- Keeps a ball screw's thrust bearings in their flange, inside the motor of an exoskeleton's joint drive.
- Datum: screw axis and the flange's end face, with which the bearings finish flush.
- Bearing outer ring: 22 mm outside, 13.5 mm inside. The inner ring and a 12 mm rotor neck turn within it.
- Four M4 button-head screws at (±18, ±7) pass through into the housing; their heads are 2.2 mm high.
- Motor can round it: 47 mm bore.
- Rotor and winding begin 8 mm above the datum face.
- Thrust towards the motor: 3.6 kN at peak, reversing with every step.
- Grease, no water.
- 240 a year.

Height is the tight dimension. Of the 8 mm under the rotor, the screw heads take 2.2 mm. A 5 mm plate leaves 0.8 mm of air.

The 17 mm bore lets the plate press on the outer ring alone, over a 2.5 mm wide band, and clears the turning neck by 2.5 mm all round. The outside is 46.4 mm, just inside the can, which gives the screw heads a full seat.

Each pair of screws pulls against half the thrust, about 12 mm nearer the middle: 1,800 N × 12 mm = 21.6 N m. Across the bore the plate has 29.4 mm of width, so the stress is 21,600 / 122 = about 180 MPa. Aluminium would survive that once, but would bend three times as far, and the load reverses at every step. I choose 42CrMo4.

It is a flat ring, cut by laser. The four 4.5 mm holes are drilled in a jig and the edges tumbled.

The model, in CadQuery:

```python
"""Ekso bearing retainer."""

import cadquery as cq

CLEARANCE = {3: 3.4, 4: 4.5, 5: 5.5, 6: 6.6}  # ISO 273 medium
RETAINER_T = 5
CAN_SCREWS = [(x, y) for x in (-18, 18) for y in (-7, 7)]
STATOR_D = 50

retainer = (
    cq.Workplane("XY")
    .circle(STATOR_D / 2 - 1.8)
    .circle(17 / 2)
    .extrude(RETAINER_T)
    .cut(cq.Workplane("XY").pushPoints(CAN_SCREWS).circle(CLEARANCE[4] / 2).extrude(RETAINER_T))
)

result = retainer
```
